Connect a reducer's output shaft to a robot's drive wheel, and carry the wheel. Distances run outward from the reducer's mounting face. The reducer's shaft is 14 mm in diameter and 28 mm long, with a 5 mm key. Two ball bearings, 25 x 52 x 15, sit side by side from 2 to 32 mm in a fixed hub that ends at 47 mm. A lip seal for a 35 mm shaft lies at 39 to 46 mm. The wheel, with a 30 mm bore and six M6 screws on a 50 mm circle, mounts at 57 mm; its tread, 160 mm in diameter, is centred at 39 mm. It bears 730 N, up to 440 N sideways when the robot turns, and 40 N m of peak torque. Wheels get changed in service. 2,000 a year.

Turning on the spot loads this shaft hardest. At the outer bearing the side force bends it by 440 x 0.08 = 35 N m and the wheel's weight adds 730 x 0.0145 = 11. On a 25 mm shaft with a 14 mm bore and its keyway that makes about 35 MPa, so plain C45 is ample. The outer bearing sees about 3.8 kN, roughly half its static rating.

I turn it in one piece with its flange. The reducer's shaft enters the 14 mm bore, where a broached keyway takes the torque. The bore widens to 20 mm beyond the shaft's end.

The bearings press on against a 31 mm shoulder, and a circlip holds them at the inner end. The seal runs on a 35 mm land turned together with the bearing seats. The bore runs right through for the broach. Left open, it would let water and grit round the seal by the keyway, which stands 0.3 mm clear above the key, to the inner bearing. So a bought end cap, rubber over a steel core, is pressed into the outer end of the 20 mm bore, which is finished to H8 and has a 1 mm chamfer to lead the cap in. It stays in place when the wheel comes off.

The 66 mm flange is 8 mm thick and starts 2 mm outside the hub. Six threads in it and a 30 mm pilot let the wheel come off without opening the bearings.

The model, in CadQuery:

```python
"""Axle."""

import cadquery as cq

SEAT = 0.01  # the grip on a bearing's ring: m5 on a shaft, N7 in a bore
RUN = 0.04
LEAD_IN = 0.5
OUTPUT_D = 14
HUB_BEARINGS = (2, 17)  # 6205: 25 x 52 x 15
HUB_CLIP_Z = 32
SEAL_Z = 39
HUB_END = 47
WEB_Z = 57
WHEEL_CIRCLE = 50
WHEEL_PILOT = 30


def corners(steps):
    """A turned outline (diameter, z, and a chamfer if it has one) as points (radius, z)."""
    points, plain = [], [cq.Vector(step[0] / 2, step[1]) for step in steps]
    for k, step in enumerate(steps):
        ways = [(plain[(k + turn) % len(steps)] - plain[k]).normalized() * step[2] for turn in (-1, 1)] if len(step) > 2 else [cq.Vector()]
        points += [((plain[k] + way).x, (plain[k] + way).y) for way in ways]
    return points


AXLE = [(OUTPUT_D, -1.5, LEAD_IN), (25 + SEAT, -1.5, LEAD_IN), (25 + SEAT, HUB_BEARINGS[0] - 1.3), (23.9, HUB_BEARINGS[0] - 1.3), (23.9, HUB_BEARINGS[0]), (25 + SEAT, HUB_BEARINGS[0]),
        (25 + SEAT, HUB_CLIP_Z), (31, HUB_CLIP_Z), (31, SEAL_Z - 3), (35, SEAL_Z - 3, 1), (35, HUB_END + 2), (66, HUB_END + 2, LEAD_IN), (66, WEB_Z, LEAD_IN), (WHEEL_PILOT - RUN, WEB_Z),
        (WHEEL_PILOT - RUN, WEB_Z + 5, LEAD_IN), (20, WEB_Z + 5, 1), (20, HUB_CLIP_Z + 2), (OUTPUT_D, HUB_CLIP_Z + 2)]  # an end cap, pressed in past the chamfer, shuts the 20 bore
AXLE_KEYWAY = (5, OUTPUT_D / 2 + 2.3)  # DIN 6885

keyway = cq.Workplane("XY").box(AXLE_KEYWAY[1], AXLE_KEYWAY[0], 200, centered=(False, True, True))
wheel_holes = (
    cq.Workplane("XY", origin=(0, 0, HUB_END))
    .polarArray(WHEEL_CIRCLE / 2, 0, 360, 6)
    .circle(3)
    .extrude(WEB_Z - HUB_END + 1)
)

result = (
    cq.Workplane("XZ")
    .polyline(corners(AXLE))
    .close()
    .revolve(360, (0, 0, 0), (0, 1, 0))
    .cut(keyway)
    .cut(wheel_holes)
)
```
